Seven of these hold a fan's stator in the middle of a conical duct and straighten the air behind the rotor. Distances run from the inlet plane. The duct is 3 mm sheet with an outside radius of 465 mm at the inlet, narrowing by 0.12 mm per mm. The stator is a stainless drum, 273 mm across, from 150 to 380 mm. The rotor ends at 141 mm. The motor's torque reaction is 100 N m at most, shared by all seven. Water mist and outdoor storage are normal. The rolled cone is out of round by a few millimetres, yet the rotor must run centred in it, and the stator must come out for service. Yearly need: 84.

Each vane is a 4 mm sheet of 304, laser-cut and formed: an upright blade with a rolled foot that follows the inside of the cone. The same stainless steel as the drum lets the blade's root be welded to it.

The blade is about 200 mm long, from 165 to 368 mm, and so starts 24 mm behind the rotor. One vane's share of the torque is 14 N m. On a 200 x 4 mm section that bends it with 27 MPa at most.

The cone's error is taken up at the foot, which is made to lie 3 mm inside the sheet on shims. Three 11 mm holes, staggered across the foot, take M10 screws, so the stator can be removed. They are drilled only after the stator has been welded and centred in the cone, and so always meet the cone's holes.

The model, in FreeCAD:

```python
"""Vane. Holds the stator drum in the cone. Shims under the feet centre the rotor, and then the feet are drilled through the cone's holes"""

import FreeCAD as App
import Part
from FreeCAD import Vector
from math import atan, cos, degrees, radians, sin, sqrt, tan

SHIMS = {"Tank shim": (24, 9, 4), "Roller shim": (30, 11, 2), "Hinge shim": (42, 30.2, 3), "Floor shim": (18, 6.4, 4), "Vane shim": (20, 10.5, 3)}
DUCT_LENGTH, INLET_R, OUTLET_R, DUCT_WALL = 1050, 465, 339, 3
TAPER = degrees(atan((INLET_R - OUTLET_R) / DUCT_LENGTH))
VANE_S = 268
VANE_WALL = 4
VANE_SCREWS, VANE_GAP = [(-80, -11), (0, 11), (80, -11)], SHIMS["Vane shim"][2]
DRUM = (273, 3)
DRUM_S = (150, 380)
X = Vector(1, 0, 0)
Y = Vector(0, 1, 0)
Z = Vector(0, 0, 1)


def corner(before, at, after, radius):
    """Start, middle and end of the arc that rounds a corner."""
    u, v = (before - at).normalize(), (after - at).normalize()
    half = u.getAngle(v) / 2
    back = radius / tan(half)
    return at + u * back, at + (u + v).normalize() * (radius / sin(half) - radius), at + v * back


def outline(points):
    """A face through (x, y) corners; (x, y, r) is a rounded one."""
    at = [Vector(p[0], p[1], 0) for p in points]
    arcs = [corner(at[k - 1], at[k], at[(k + 1) % len(at)], p[2]) if len(p) > 2 and p[2] else (at[k],) for k, p in enumerate(points)]
    edges = []
    for arc, following in zip(arcs, arcs[1:] + arcs[:1]):
        if len(arc) == 3:
            edges.append(Part.Arc(*arc).toShape())
        if (following[0] - arc[-1]).Length > 1e-6:
            edges.append(Part.LineSegment(arc[-1], following[0]).toShape())
    return Part.Face(Part.Wire(edges))


def strip(points, wall, radius):
    """The section of a bent sheet. The metal lies left of the points; (x, y, r) has an inside radius of its own."""
    at = [Vector(p[0], p[1], 0) for p in points]
    left = [Z.cross((b - a).normalize()) for a, b in zip(at, at[1:])]
    near, far = [], []
    for point, p, before, after in zip(at, points, left[:1] + left, left + left[-1:]):
        other = point + (before + after) * (wall / (1 + before.dot(after)))
        turn, r = before.cross(after).z, p[2] if len(p) > 2 else radius
        radii = (0, 0) if abs(turn) < 1e-9 else (r + wall, r) if turn > 0 else (r, r + wall)
        near.append((point.x, point.y, radii[0]))
        far.append((other.x, other.y, radii[1]))
    return outline(near + far[::-1])


def pierce(shape, d, spots, depth=12):
    """Holes square to a face, at places whose z points out of it."""
    pin = Part.makeCylinder(d / 2, 2 * depth / 2, Vector(0, 0, -depth / 2)) if depth == 0 else Part.makeCylinder(d / 2, 2 * depth, Vector(0, 0, -depth))
    return shape.cut([pin.transformed(spot.toMatrix()) for spot in spots])


def span(size, middle=0):
    return middle - size / 2, middle + size / 2


def shell_r(s):
    return INLET_R - s * tan(radians(TAPER))


def on_shell(s, angle, lift=0):
    """A place on the duct's skin, in the duct's frame: x runs down the cone and z points outward."""
    around = App.Placement(Vector(0, 0, 0), App.Rotation(X, angle))
    skin = App.Placement(Vector(s, 0, shell_r(s)), App.Rotation(Y, TAPER))
    return around * skin * App.Placement(Vector(0, 0, lift), App.Rotation())


def beside(s, angle, x, y, lift=0):
    """A place on the skin x further down the cone and y round it."""
    s += x * cos(radians(TAPER))
    return on_shell(s, angle - degrees(y / shell_r(s)), lift)


FOOT = 32  # from a vane's blade to the middle of its foot


def make_footed_blade(s, length, edge, screws, gap=0):
    """An upright blade whose rolled foot lies inside the top of the cone, gap below it; edge is its free outline in s and height."""
    seat = on_shell(s, 0, -DUCT_WALL - gap - 0.1)
    r = shell_r(s + length / 2) - DUCT_WALL - 2
    lean = (FOOT - 13) / r
    rise = lambda y: r * (1 / cos(lean) - 1) - abs(y) * tan(lean)
    section = strip([(FOOT - 5, rise(FOOT - 5)), (0, rise(0), r - VANE_WALL), (-FOOT, rise(FOOT)), (-FOOT, -16)], VANE_WALL, VANE_WALL)
    top = [seat.multVec(Vector(x, 0, -13)) for x in span(length)]

    across = App.Placement(Vector(0, 0, 0), App.Rotation(Y, Z, X, "XYZ"))
    foot = section.translated(Vector(0, 0, -length / 2)).extrude(Z * length)
    foot = foot.transformed((seat * across).toMatrix())

    upright = App.Placement(Vector(0, -FOOT, 0), App.Rotation(X, 90))
    side = outline([(top[0].x, top[0].z), (top[1].x, top[1].z), *edge])
    sheet = side.transformed(upright.toMatrix()).extrude(Y * VANE_WALL)

    blade = foot.fuse(sheet).removeSplitter()
    return pierce(blade, 11, [beside(s, 0, x, y, -DUCT_WALL - gap) for x, y in screws], 6)


root = sqrt((DRUM[0] / 2) ** 2 - (FOOT - VANE_WALL) ** 2) + 0.05

result = make_footed_blade(VANE_S, 200, [(DRUM_S[1] - 12, root), (DRUM_S[0] + 15, root)], VANE_SCREWS, VANE_GAP)
Part.show(result)
```
